The spindle stands fixed on the foot of a small telescope; the body turns round it. It also takes the tripod screw. Heights are from the floor.

- Tripod: 1/4-20 UNC from below, opening near the floor, at least 6 deep.
- Foot: its floor lies from 1.0 to 3.5, above a soft pad. Three M2 x 6 countersunk screws come up through it on a 15 mm circle.
- Bearings: two of 20 x 27 x 4, at 5.5 to 9.5 and 15.5 to 19.5. The shoulder under the lower inner ring is 22.2 at most. A spring washer follows, up to 21.0.
- Clutch: a keyed plate seats at 21.0 and passes 0.5 N m. Above it are a sleeve of 12 bore and an M12 x 0.75 nut, from 27.2 to 30.2.

The spindle is pushed in from below. The design load is 100 N downwards, 27 off the axis. Dew gets in. 30,000 a year.

Tripod screws are driven in again and again, and dew reaches the socket, so the spindle is stainless steel. Grade 303 turns freely, and every face but the flats and screw holes is round about one axis.

From the collar up, each step is smaller than the one below, so it goes up through bearings and clutch: a 22.2 collar, 20 for the bearings, then 12 from height 21. Two flats, 11 apart, key the clutch plate, and the end is threaded M12 x 0.75.

Below the collar a 9.5 nose passes the foot's floor and ends 0.3 above the floor line, so the tripod's plate meets the foot's pad first. The socket is 9 deep in a hole drilled 11.5. Three M2 holes, 6 deep, take the foot's screws.

The load bends the shaft with 100 x 27 = 2,700 N mm. At 20 mm across that is under 5 MPa; the bearings set the size.

The part in CadQuery (millimetres):

```python
"""Pan spindle, upright. Z = 0 lies 23.5 above the floor (PAN_WHEEL_Z)."""

import cadquery as cq

FOOT_SEAT_Z = 3.5
WEB_T = 2
SEAT_D = 12
SEAT_FLATS = 11
SHAFT_END = 7
FRICTION_T = 0.5
CLUTCH_T = 1
CLUTCH_FACE = WEB_T / 2 + FRICTION_T + CLUTCH_T
THRUST_T = 1.5
BEARING_W = 4
SPACER_L = 6
LIP_S = -CLUTCH_FACE - THRUST_T
BEARINGS_S = (LIP_S - BEARING_W, LIP_S - 2 * BEARING_W - SPACER_L)
PAN_BEARING = (20, 22.2, 24.8, 27)
PAN_WHEEL_Z = 23.5
TRIPOD_D = 6.35
TRIPOD_DEPTH = 8
NOSE_D, NOSE_Z, FOOT_PCD = 9.5, 0.3, 15
M2 = 2


def level(z):
    return cq.Workplane("XY", origin=(0, 0, z))


FLATS_S = -CLUTCH_FACE


def shaft_end(bearing):
    """From the bearings' shoulder, past the clutch plate's, to the threaded end."""
    r, seat = bearing[0] / 2, SEAT_D / 2
    return [
        (bearing[1] / 2, BEARINGS_S[1]),
        (r, BEARINGS_S[1]),
        (r, FLATS_S - 0.3),
        (r - 0.3, FLATS_S),
        (seat, FLATS_S),
        (seat, SHAFT_END - 0.5),
        (seat - 0.5, SHAFT_END),
    ]


NOSE_S, COLLAR_S = NOSE_Z - PAN_WHEEL_Z, FOOT_SEAT_Z - PAN_WHEEL_Z
SPINDLE_PROFILE = [
    (NOSE_D / 2 - 0.4, NOSE_S),
    (NOSE_D / 2, NOSE_S + 0.4),
    (NOSE_D / 2, COLLAR_S),
    (PAN_BEARING[1] / 2 - 0.2, COLLAR_S),
    (PAN_BEARING[1] / 2, COLLAR_S + 0.2),
] + shaft_end(PAN_BEARING)
TRIPOD_CORE, SOCKET_DRILLED = 5.1, TRIPOD_DEPTH + 3.5

flats = (
    level(FLATS_S)
    .pushPoints([(0, side * (SEAT_FLATS + SEAT_D) / 2) for side in (1, -1)])
    .rect(2 * SEAT_D, SEAT_D)
    .extrude(SHAFT_END + 4)
)
foot_screws = level(COLLAR_S).polarArray(FOOT_PCD / 2, 0, 360, 3).circle(M2 / 2).extrude(6)

spindle = (
    cq.Workplane("XZ")
    .polyline([(0, NOSE_S)] + SPINDLE_PROFILE + [(0, SHAFT_END)])
    .close()
    .revolve(360, (0, 0), (0, 1))
    .cut(flats)
    .cut(level(NOSE_S).circle(TRIPOD_D / 2).extrude(TRIPOD_DEPTH + 1))
    .cut(level(NOSE_S).circle(TRIPOD_CORE / 2).extrude(SOCKET_DRILLED))
    .cut(foot_screws)
)

result = spindle
```
